- Four of these clamp a 23 kg switch box to a busway. Each draws a rail up against a bracket's foot.
- Datum: the axis of an M8 bolt and the face of the foot that the rail meets.
- The rail is 2 to 10 mm thick. Its edge, and the foot's, lie 7 mm outside the bolt's axis when clamped. To pass the rail, bolt and hook slide 15 mm outward together.
- The bolt turns but doesn't travel. Two nuts locked on it leave 18 mm of thread free, from 17.6 to 35.6 above the foot's face; the hook must climb there as the bolt turns.
- The bracket's upright stands 16 mm beside the bolt's axis, parallel to the slide.
- Tightening: 4 N m, which pulls about 2.5 kN.
- Worked by feel, overhead. Indoors, dry.
- Yearly need: 4,000.

The foot stands between the bolt and the rail, so the hook has to reach round the foot, and its upright bends. I bend it from 30 x 8 mm flat bar in S355: bar needs only cutting, two bends and one tapped hole. The upright's middle is 21 mm from the bolt: 2,500 x 21 / 320 = 164 MPa, plus 10 in direct pull. At 8 N m it would be about at yield, so 4 N m has to be marked on the unit.

The 8 mm thickness also gives the M8 thread one full diameter. With 18 mm between the nuts, the hook climbs 10 mm, and its jaw closes from 11 to 1 mm, which covers rails from 2 to 10.

The toe reaches 12 mm under the rail. Slid out by 15, it clears the edge by 3. The inside bends have 8 mm radius and start 2 mm beyond the rail's edge, so the rail lies on flat steel.

At 30 mm wide, the hook runs 1 mm from the bracket's upright. It can turn only 2 to 5° with the bolt, so no second hand is needed.

CAD program (FreeCAD, mm):

```python
"""Hook, drawn with its jaw closed to 1 mm.

The origin is on the bolt's axis, in the hook's top face, 35.6 above the foot's face. +x points outward, +z up.
"""

import FreeCAD as App
import Part
from FreeCAD import Vector
import math

HEAVY = 4
PLAY = 0.2
HANGER_Z = 44
HANGER_FOOT = 5
COLLAR_H = 9.2
HOOK_W, HOOK_T, HOOK_HEEL, HOOK_WEB, HOOK_TOE = 30, 8, -12, 21, -5
HOOK_Z = HANGER_Z - HEAVY - PLAY - COLLAR_H
HOOK_DROP = HOOK_Z + HANGER_FOOT + 1  # the jaw opens from 1 to 11, for rails 2 to 10 thick; its bolt takes 4 N m


def strip(t, heel, web, toe_end, top, toe):
    """Section of a strip along its centre line, bent at an inside radius of t."""
    # centres of the two bends
    x = web - 1.5 * t
    z1 = top - 1.5 * t
    z2 = toe + 1.5 * t

    sides = []
    ends = []
    for r in (t, 2 * t):
        k = r * math.sqrt(0.5)
        a = Vector(heel, 0, z1 + r)
        b = Vector(x, 0, z1 + r)
        c = Vector(x + r, 0, z1)
        d = Vector(x + r, 0, z2)
        e = Vector(x, 0, z2 - r)
        f = Vector(toe_end, 0, z2 - r)
        sides.append([
            Part.LineSegment(a, b).toShape(),
            Part.Arc(b, Vector(x + k, 0, z1 + k), c).toShape(),
            Part.LineSegment(c, d).toShape(),
            Part.Arc(d, Vector(x + k, 0, z2 - k), e).toShape(),
            Part.LineSegment(e, f).toShape(),
        ])
        ends.append((a, f))

    inside, outside = sides
    heel_end, jaw_end = [Part.LineSegment(p, q).toShape() for p, q in zip(*ends)]
    return Part.Face(Part.Wire(inside + [jaw_end] + outside[::-1] + [heel_end]))


top, toe = -HOOK_T / 2, -HOOK_T / 2 - HOOK_DROP
section = strip(HOOK_T, HOOK_HEEL, HOOK_WEB, HOOK_TOE, top, toe)
section.translate(Vector(0, -HOOK_W / 2, 0))
hook = section.extrude(Vector(0, HOOK_W, 0))
hook = hook.cut(Part.makeCylinder(4, 2 * HOOK_T, Vector(0, 0, -HOOK_T)))  # M8

result = hook
Part.show(result)
```
